For 150 reducers a year we need the shaft that takes 770 N m, or 1,130 N m in a jam, from a bevel wheel and drives the output wheel. Positions run along the shaft from the case's middle plane. The output wheel has 53 teeth of module 4, a 10 degree left-hand helix and -0.4 profile shift; it spans -50 to 6 mm at 132.0 mm centres, and the ratio is to be 4.42. The bevel wheel has a 39.93 mm bore from 25 to 62 mm and takes a 12 by 8 by 32 mm key. Taper roller bearings of 35 mm bore and 24.25 mm width start at 62 mm either side, the one at the bevel end bearing on that wheel's hub. The shaft is pushed in from the negative end through a 72 mm bearing bore, and caps close the case at 103 mm either side. It runs in oil.

A 12-tooth pinion of module 4 has a root diameter of only 42 mm. A separate pinion on a 35 mm shaft would leave 3.5 mm of metal, less a keyway, so the teeth are cut on the shaft itself. The +0.4 shift avoids undercut at so few teeth.

At 770 N m the mesh force of about 34 kN bends the root section to some 160 MPa, and contact stress is about 1,500 MPa. The shaft is 16MnCr5, turned, hobbed, case-hardened and ground on its seats.

The teeth run from -53 to 25 mm, past the wheel's face at both ends, and their end forms the bevel wheel's shoulder. The tip diameter of 60 mm passes the 72 mm bore. The bevel seat is 40 mm, 0.07 mm tight. It stops at 61.5 mm, so the bearing clamps the wheel's hub and not the shaft. At the other end a 41.5 mm collar, just under the root, gives the bearing its shoulder and the hob its run-out.

The model, in CadQuery:

```python
"""Pinion shaft."""

import math
import cadquery as cq


class Gear:
    def __init__(self, module, teeth, shift, helix, backlash, start, end):
        self.module, self.teeth, self.shift, self.helix = module, teeth, shift, helix
        self.backlash, self.start, self.end = backlash, start, end


class Key:
    def __init__(self, width, height, length, in_shaft):
        self.width, self.height, self.length, self.in_shaft = width, height, length, in_shaft


EDGE = 0.5  # lead-in on turned corners
TIGHT = 0.012  # interference of the bearing seats, m5
PRESSURE_ANGLE = 20
OUTPUT_PINION = Gear(4, 12, 0.4, 10, 0.2, -53, 25)
BEVEL_KEY = Key(12, 8, 32, 5)
PINION_BEARING_Y = 62
BEVEL_KEY_Y = 43.5


def polar(radius, angle):
    return radius * math.cos(math.radians(angle)), radius * math.sin(math.radians(angle))


def rod(d, start, end, lead_in):
    """A round along Z, chamfered at the end face that lead_in selects."""
    return (
        cq.Workplane("XY", origin=(0, 0, start))
        .circle(d / 2)
        .extrude(end - start)
        .faces(lead_in)
        .edges()
        .chamfer(EDGE)
    )


def key_seat(key, d, middle):
    """A round-ended keyway in the +X side of a shaft."""
    return (
        cq.Workplane("YZ", origin=(d / 2 - key.in_shaft, 0, middle))
        .slot2D(key.length, key.width, 90)
        .extrude(key.height)
    )


def pitch_radius(gear):
    return gear.module * gear.teeth / 2 / math.cos(math.radians(gear.helix))


def tip_diameter(gear):
    return 2 * (pitch_radius(gear) + gear.module * (1 + gear.shift))


def twist(gear):
    """Degrees that the teeth wind for each millimetre along Z."""
    return math.degrees(math.tan(math.radians(gear.helix)) / pitch_radius(gear))


def involute(angle):
    return math.tan(angle) - angle


def toothed(gear):
    """The helical teeth as a solid; a tooth stands on +X where they start."""
    r, pressure = pitch_radius(gear), math.atan(math.tan(math.radians(PRESSURE_ANGLE)) / math.cos(math.radians(gear.helix)))
    base, tip = r * math.cos(pressure), tip_diameter(gear) / 2
    root, pitch = tip - 2.25 * gear.module, 360 / gear.teeth
    half = (math.pi / 2 + 2 * gear.shift * math.tan(math.radians(PRESSURE_ANGLE))) / gear.teeth - gear.backlash / 2 / r + involute(pressure)
    flank = [(q, math.degrees(half - involute(math.acos(min(1, base / q))))) for q in (base + (tip - base) * s for s in (0, 0.12, 0.35, 0.65, 1))]
    foot = flank[0][1]

    profile = cq.Workplane("XY", origin=(0, 0, gear.start)).moveTo(*polar(root, -foot))
    for middle in (pitch * k for k in range(gear.teeth)):
        rising = [polar(q, middle - a) for q, a in flank]
        falling = [polar(q, middle + a) for q, a in reversed(flank)]
        profile = (
            profile.lineTo(*rising[0])
            .spline(rising[1:], includeCurrent=True)
            .threePointArc(polar(tip, middle), falling[0])
            .spline(falling[1:], includeCurrent=True)
            .lineTo(*polar(root, middle + foot))
            .threePointArc(polar(root, middle + pitch / 2), polar(root, middle + pitch - foot))
        )
    width = gear.end - gear.start
    return profile.close().twistExtrude(width, twist(gear) * width)


SEAT_D = 35 + TIGHT
COLLAR_D = 41.5
KEYED_D = 40
KEYED_END = PINION_BEARING_Y - 0.5

result = (
    toothed(OUTPUT_PINION)
    .union(rod(COLLAR_D, -PINION_BEARING_Y, OUTPUT_PINION.start, "<Z"))
    .union(rod(SEAT_D, -88, -PINION_BEARING_Y, "<Z"))
    .union(rod(KEYED_D, OUTPUT_PINION.end, KEYED_END, ">Z"))
    .union(rod(SEAT_D, KEYED_END, 88, ">Z"))
    .cut(key_seat(BEVEL_KEY, KEYED_D, BEVEL_KEY_Y))
)
```
